The front half of a delivery robot's white body, removable for service. Datum: robot's axis at the floor; y rearward.

- Meets the rear half at y = 0, and stands over a light ring with its top at height 243 and a radius of 243.5.
- Surrounds a black core: a lower panel of 202 radius, a crown that narrows upward from 201.3 at height 800 to 200.4 at 882, and between them the door of 196.
- Leaves the doorway, 272 wide from height 600 up, free for goods.
- Side uprights: outer faces at x = ±195, y = ±20, with M3 threads at y = -10, heights 470, 600 and 742.
- A trim strip, 42 wide, covers each seam from 417 to 768. Its magnet pegs, 8.3 in diameter, pass through this half at y = -10: right side at 582, left side at 450 and 724.
- Knocks from luggage; radio aerials lie inside.
- White without paint. 3,000 a year.

Aerials inside rule out metal, and the colour must come from the material, so this is white ABS, injection moulded. The wall is 4 thick for luggage knocks.

The shell starts at height 243.5, flush with the light ring, and draws in to a waist of about 208. Its rim turns inward to a radius of 202.6, so a broad bevel frames the black core, with a gap of only 0.6 round the lower panel. Round the crown, which narrows upward, the gap grows from 1.3 to 2.2. At height 600 the opening is about 277 wide, enough for the doorway.

The wall stands some 8 to 12 off the uprights. Pairs of ribs, above and below each screw, bear on them, so a tightened screw doesn't pull the skin in. The ribs lie and taper along the draw.

Six countersunk screws hold the shell, all under the trim strips. Their holes, and the three 9 mm ones for the magnet pegs, lie across the draw and are drilled in a jig.

A groove 1.2 deep carries the sill's line on into the white on each side, and fades out.

CAD program (CadQuery, mm):

```python
"""Front shell."""

import math
import cadquery as cq

SIDES = (-1, 1)
FAR = 1200

WALL, SHELL_WALL = 3, 4
SEAM = 0.3  # half the gap between a front and a rear half
BAND_Z1 = 243
SHELL_Z0 = BAND_Z1 + 0.5
WAIST_LINE = ((246, 230), (220.5, 370), (209, 510), (207.5, 650), (210.5, 790), (213, 930))  # radius, height
RIM_LINE = [(-244, 295), (-226, 329), (-201, 386), (-175, 466), (-148, 600), (-141, 700), (-139, 785), (-133, 826), (-110, 849), (-70, 864),
            (0, 882), (60, 896), (105, 903), (146, 889), (168, 850), (181, 794), (191, 762), (203, 746), (230, 731)]  # the white body from the side: y, z
SHELL_SCREW_Y, SHELL_SCREW_Z = 10, (470, 600, 742)
CORE_R, CORE_GAP = 202, 0.6  # the black core's widest radius, and the least gap round it
STRIP_MAGNETS = [(10, 450), (-10, 582), (10, 724)]
MAGNET_HOLE = 9
SILL_Z = 600
CREASE_ANGLE, CREASE_DEPTH, CREASE_W = 50, 1.2, 6  # the sill's line runs on into the white shell on each side, and fades out
UPRIGHT_W = 40
UPRIGHT_T = 10
UPRIGHT_X1 = 195
UPRIGHT_X0 = UPRIGHT_X1 - UPRIGHT_T


def at(point, up):
    """The place at a point whose z axis is up, along x."""
    return cq.Location(cq.Plane(point, (0, 1, 0), up))


def block(x=(-FAR, FAR), y=(-FAR, FAR), z=(-FAR, FAR)):
    """A box between the given limits."""
    return cq.Workplane(origin=(x[0], y[0], z[0])).box(x[1] - x[0], y[1] - y[0], z[1] - z[0], centered=False)


def countersink(depth):
    """For ISO 10642 M3, under z = 0."""
    return (
        cq.Workplane("XZ")
        .polyline([(0, -depth), (1.7, -depth), (1.7, -1.7), (4.9, 1.5), (0, 1.5)])
        .close()
        .revolve(360, (0, 0, 0), (0, 1, 0))
    )


def round_plane(z=0):
    """A level plane whose circles start at the back, so that the front has no seam."""
    return cq.Workplane(cq.Plane((0, 0, z), (0, 1, 0), (0, 0, 1)))


def barrel(line, inset=0):
    """A smooth round body through (radius, height) sections, less inset on the radius."""
    sections = [round_plane(z).circle(r - inset).val() for r, z in line]
    return cq.Workplane(obj=cq.Solid.makeLoft(sections))


SKIN = barrel(WAIST_LINE)


def reach(across, z):
    """How far out the shell's skin lies at height z, that far to one side of its middle."""
    ray = cq.Edge.makeLine(cq.Vector(0, across, z), cq.Vector(FAR, across, z))
    return round(max(v.X for v in ray.intersect(SKIN.val()).Vertices()), 1)


def under_rim(inset=0):
    """All that lies under the white body's side outline, less inset."""
    chords = [0.0]
    for p, q in zip(RIM_LINE, RIM_LINE[1:]):
        chords.append(chords[-1] + math.dist(p, q))
    line = cq.Edge.makeSpline([cq.Vector(*p) for p in RIM_LINE], parameters=chords)
    tangents = [line.tangentAt(u, mode="parameter") for u in chords]
    points = [(y + t.y * inset, z - t.x * inset) for (y, z), t in zip(RIM_LINE, tangents)]
    return (
        cq.Workplane("YZ")
        .spline(points)
        .lineTo(300, points[-1][1])
        .lineTo(300, 0)
        .lineTo(-300, 0)
        .lineTo(-300, points[0][1])
        .close()
        .extrude(300)
        .mirror("YZ", union=True)
    )


def sill_crease():
    """A straight V that grazes the shell's skin at the front."""
    root = CREASE_DEPTH - reach(0.1, SILL_Z)
    return (
        cq.Workplane("YZ")
        .polyline([(root, SILL_Z)] + [(root - 2 * CREASE_DEPTH, SILL_Z - s * CREASE_W) for s in SIDES])
        .close()
        .extrude(40, both=True)
    )


def shell_ribs():
    """They lie along the draw, and bear on the side uprights above and below each screw."""
    y0, y1 = 15 - SHELL_SCREW_Y, -85 - SHELL_SCREW_Y
    ribs = cq.Workplane("YZ", origin=(UPRIGHT_X0, 0, 0))
    for screw_z in SHELL_SCREW_Z:
        for z in (screw_z - 5.5, screw_z + 5.5):
            ribs = ribs.polyline([(y0, z - 0.6), (y1, z - 1.6), (y1, z + 1.6), (y0, z + 0.6)]).close()
    uprights = (
        cq.Workplane()
        .polyline([(0, UPRIGHT_W / 2), (UPRIGHT_X1, UPRIGHT_W / 2), (UPRIGHT_X1, -20), (UPRIGHT_X1 - 2, -100), (0, -100)])
        .close()
        .extrude(FAR)
    )
    return ribs.extrude(35).cut(uprights).mirror("YZ", union=True).intersect(barrel(WAIST_LINE, SHELL_WALL / 2))


def shell_moulding():
    """The front half of the white body, whose rim turns in to meet the black core."""
    half = (
        SKIN.intersect(under_rim())
        .intersect(block(y=(-FAR, 10)))
        .faces("%EXTRUSION")
        .edges()
        .filter(lambda e: abs(e.positionAt(0.5).x) > 120)
        .fillet(4)
        .cut(barrel(WAIST_LINE, SHELL_WALL).intersect(under_rim(WALL)))
        .cut(round_plane().circle(CORE_R + CORE_GAP).extrude(FAR))
        .union(shell_ribs())
        .intersect(block(y=(-FAR, -SEAM), z=(SHELL_Z0, FAR)))
    )
    crease = sill_crease()
    for s in SIDES:
        half = half.cut(crease.rotate((0, 0, 0), (0, 0, 1), s * CREASE_ANGLE))
    return half


shell = shell_moulding()

# countersunk screws, which the side strips hide
screw = countersink(6).val()
for s in SIDES:
    for z in SHELL_SCREW_Z:
        shell = shell.cut(screw.moved(at((s * (reach(SHELL_SCREW_Y, z) - 0.5), -SHELL_SCREW_Y, z), (s, 0, 0))))

magnet_hole = cq.Workplane().circle(MAGNET_HOLE / 2).extrude(-7).val()
for s in SIDES:
    for y, z in STRIP_MAGNETS:
        if s * y < 0:
            shell = shell.cut(magnet_hole.moved(at((s * (reach(y, z) + 0.6), s * y, z), (s, 0, 0))))

result = shell
```
